The suction squeegee of a floor scrubber trails behind a steel yoke that swings 20° to each side, and this upright part is the yoke's pivot. Heights are from the floor. The yoke's plate lies from 90 to 96 mm and has a 20.2 mm hole. Above it are two fixed shelves with flanged plastic bushes of 20 mm bore; the lower bush guides from 96.5 to 108 mm, the upper from 190 to 201.5 mm. A washer 42 mm across, held by an M10 × 20 screw, rests on the upper bush and carries the yoke's weight.

When the squeegee hits something, the yoke pushes sideways with up to 2,000 N and bends the part with up to 27 N m at the lower bush. It is wet down there. Make 400 a year.

The pin turns with the yoke, and the plastic bushes stay in the shelves. It is turned from S235 bar to 19.96 mm, so it runs freely in the 20 mm bores. At the lower bush 27 N m gives 35 MPa, so plain mild steel is enough, and it welds well.

The weld sets the lower end. The pin passes through the yoke's plate and stands 4 mm out below, which gives room for a fillet all round. It starts at 86 mm.

The upper end is at 201.6 mm, 0.1 mm above the upper bush's flange. The end screw can then be pulled tight on the pin without pinching the bush, and the yoke still swings. The M10 thread is 20 mm deep in a 26 mm hole. Chamfers of 0.8 mm help the upper end into the bushes and the lower end into the yoke's hole. The pin is zinc-plated against the wet, together with the yoke and only after welding: zinc on the joint would give off harmful fumes and make the weld porous, and the heat would burn it away.

The part in CadQuery (millimetres):

```python
"""Swivel pin."""

import math
import cadquery as cq

TAP_DRILL = {4: 3.3, 5: 4.2, 6: 5, 8: 6.8, 10: 8.5, 12: 10.2}
END_THREAD = (10, 26, 20)
SWIVEL_D = 20
SHELF_Z = (98, 190)
SHELF_T = 10
YOKE_T = 6
YOKE_TOP_Z = 96


def tan(degrees):
    return math.tan(math.radians(degrees))


def blind_hole(at, d, depth, thread=None):
    """Feature: a drilled hole with its 118 degree point; a thread, if given, is so deep."""
    core = TAP_DRILL[d] if thread else d
    hole = (
        cq.Workplane("XZ", origin=at)
        .polyline([(0, 0), (core / 2, 0), (core / 2, -depth), (0, -depth - core / 2 / tan(59))])
        .close()
        .revolve(360, (0, 0), (0, 1))
    )
    if thread:
        hole = hole.union(cq.Workplane("XY", origin=at).circle(d / 2).extrude(-thread))
    return hole


SWIVEL_LOW, SWIVEL_TOP, SWIVEL_PIN_R = YOKE_TOP_Z - YOKE_T - 4, SHELF_Z[1] + SHELF_T + 1.6, SWIVEL_D / 2 - 0.02

pin = (
    cq.Workplane("XY", origin=(0, 0, SWIVEL_LOW))
    .circle(SWIVEL_PIN_R)
    .extrude(SWIVEL_TOP - SWIVEL_LOW)
    .faces("<Z or >Z")
    .edges()
    .chamfer(0.8)
    .cut(blind_hole((0, 0, SWIVEL_TOP), *END_THREAD))
)

result = pin
```
